The job is a stand-off on a drive unit's reaction arm. The arm stops a reducer's case from turning, through a rubber bush whose steel core is bolted to the cart's wheel box. The boss joins that core to the box. Datum: the face of the wheel box's 25 mm steel side plate, on the bush's axis.

- The core's end face lies 31 from the datum. The core is 60 across, with a 24.5 bore, and is 110 long.
- One M24 x 140 bolt passes through the core into the boss.
- At peak torque the bush passes 18.5 kN across the axis, either way, at its middle: 86 from the datum.
- The boss is fixed for good; the bolt comes out for service, from the bush's side only.
- 120 a year.

The bolt leaves 30 mm beyond the core, and the gap is 31. A solid boss tapped M24 right through therefore gives 1.25 diameters of thread and needs no nut, which nobody could reach.

I turn it from S355 bar, because it is to be welded to the side plate. A diameter of 70 carries the whole 60 mm face of the core, with 5 mm over all round.

The side force bends it most at the plate: 18.5 kN x 86 mm = 1.6 kN m. A 70 round with a 24 hole has 33 cm³, so the stress is 48 MPa. The weld has to carry the same moment: a 12 mm fillet all round has 33 cm³ in its throat too, and sees 49 MPa. A smaller one won't do. Both stresses come only at peak torque, and are low enough for a welded joint whose load reverses.

Both outer edges have a 1 mm chamfer. The two ends are alike, so the boss can't be welded on the wrong way round.

The model, in FreeCAD:

```python
"""Torque boss."""

import FreeCAD as App
import Part
from FreeCAD import Vector

HUB_W = 140
TRACK = 1890
CHEEK_T = 25
CHEEK_GAP = 264
BEARING_W = 40
SHOULDER, FLOAT = 133, 2  # on the drive wheel's axle: from the wheel's middle to the inner bearing's shoulder, and the outer bearing's room to slide each way
SLEEVE_L = SHOULDER + FLOAT - HUB_W / 2
OUTPUT_L = 340
OUTPUT_FACE = SHOULDER + BEARING_W + SLEEVE_L
REDUCER_Y = TRACK / 2 - OUTPUT_FACE - OUTPUT_L / 2
CASE_W = 310
ARM_T = 20
BUSH_L = 110
BUSH_BOLT = 24
BUSH_Y = REDUCER_Y + CASE_W / 2 + ARM_T / 2
BOSS_D, BOSS_L = 70, (TRACK - CHEEK_GAP) / 2 - CHEEK_T - BUSH_Y - BUSH_L / 2

piece = Part.makeCylinder(BOSS_D / 2, BOSS_L)
piece = piece.makeChamfer(1, [e for e in piece.Edges if isinstance(e.Curve, Part.Circle)])
piece = piece.cut(Part.makeCylinder(BUSH_BOLT / 2, BOSS_L + 2, Vector(0, 0, -1)))  # M24

result = piece
Part.show(result)
```
